One person tips and steers a 60 kg pressure-washer cart by this part, which also carries the hose and nozzles. Measured back from the axle and up from the ground, M8 bolts cross each side at (376, 143) and (324, 91) mm, in 15 mm sleeves; the base's side walls are 324 mm apart inside. A panel 296 mm wide, folded by 42.5 degrees, is welded across the front, with its fold at (534, 613) and its lower face leaning back 12.5 degrees from upright. A hose hanger is welded between the sides at (518, 480), where it needs 268 mm of space. Hands should hold it about 670 mm back and 690 mm up, with 200 N up, down, fore, aft or at any slant between. It lives outdoors. We need 4,000 a year.

One hoop of tube can be both legs and the grip, so nothing has to be joined where the hands pull. I take 28 x 1.5 mm mild steel, which welds easily to the panel and hanger.

The worst pull is square to the line from grip to upper bolt, 623 mm long. Each leg then carries 200 x 0.623 / 2 = 62 N·m. At the drilled section that is about 86 MPa, well under the 235 MPa yield.

There are six bends, all at a 56 mm centre-line radius, twice the tube's diameter, so one bending tool makes them. The straights between them leave room for the clamp, and the top one gives 184 mm for the hands. The legs lean back 12.5 degrees, then bend to a 35 degree slope to match the panel.

The 15.2 mm holes are drilled through in a jig after bending, so that they line up across both legs. Powder coat follows the welding.

The part in CadQuery (millimetres):

```python
"""Handle. Y points back from the axle and Z up from the ground."""

from math import cos, radians, sin
import cadquery as cq

X = cq.Vector(1, 0, 0)
SHEET = 3
HALF = 165
TUBE_D, TUBE_WALL, TUBE_R = 28, 1.5, 56
SLEEVE_D = 15
LEG_X = HALF - SHEET - TUBE_D / 2
LEAN = 12.5
SLOPE = 35
STUB_WAY = cq.Vector(0, 1, 1).normalized()
LEG_WAY = cq.Vector(0, sin(radians(LEAN)), cos(radians(LEAN)))
GRIP_WAY = cq.Vector(0, cos(radians(SLOPE)), sin(radians(SLOPE)))
KNEE = cq.Vector(0, 463, 230)
SHOULDER = KNEE + LEG_WAY * 384
HANDLE_SIDE = [KNEE - STUB_WAY * 220, KNEE, SHOULDER, SHOULDER + GRIP_WAY * 152]
HANDLE_BOLTS = [KNEE - STUB_WAY * s for s in (123, 197)]


def bent(points, r, d, wall):
    """Tube bent through corner points."""
    path = cq.Wire.makePolygon(points).fillet(r)
    section = cq.Plane(origin=points[0], xDir=X, normal=points[1] - points[0])
    return (
        cq.Workplane(section)
        .circle(d / 2)
        .circle(d / 2 - wall)
        .sweep(cq.Workplane(obj=path))
    )


def hoop(side, x):
    """The corner points of a frame with two like sides."""
    return [p - X * x for p in side] + [p + X * x for p in reversed(side)]


HANDLE_PATH = hoop(HANDLE_SIDE, LEG_X)

# Each bolt hole runs straight through both legs
bolt_holes = (
    cq.Workplane("YZ")
    .pushPoints([(p.y, p.z) for p in HANDLE_BOLTS])
    .circle((SLEEVE_D + 0.2) / 2)
    .extrude(HALF, both=True)
)

result = bent(HANDLE_PATH, TUBE_R, TUBE_D, TUBE_WALL).cut(bolt_holes)
```
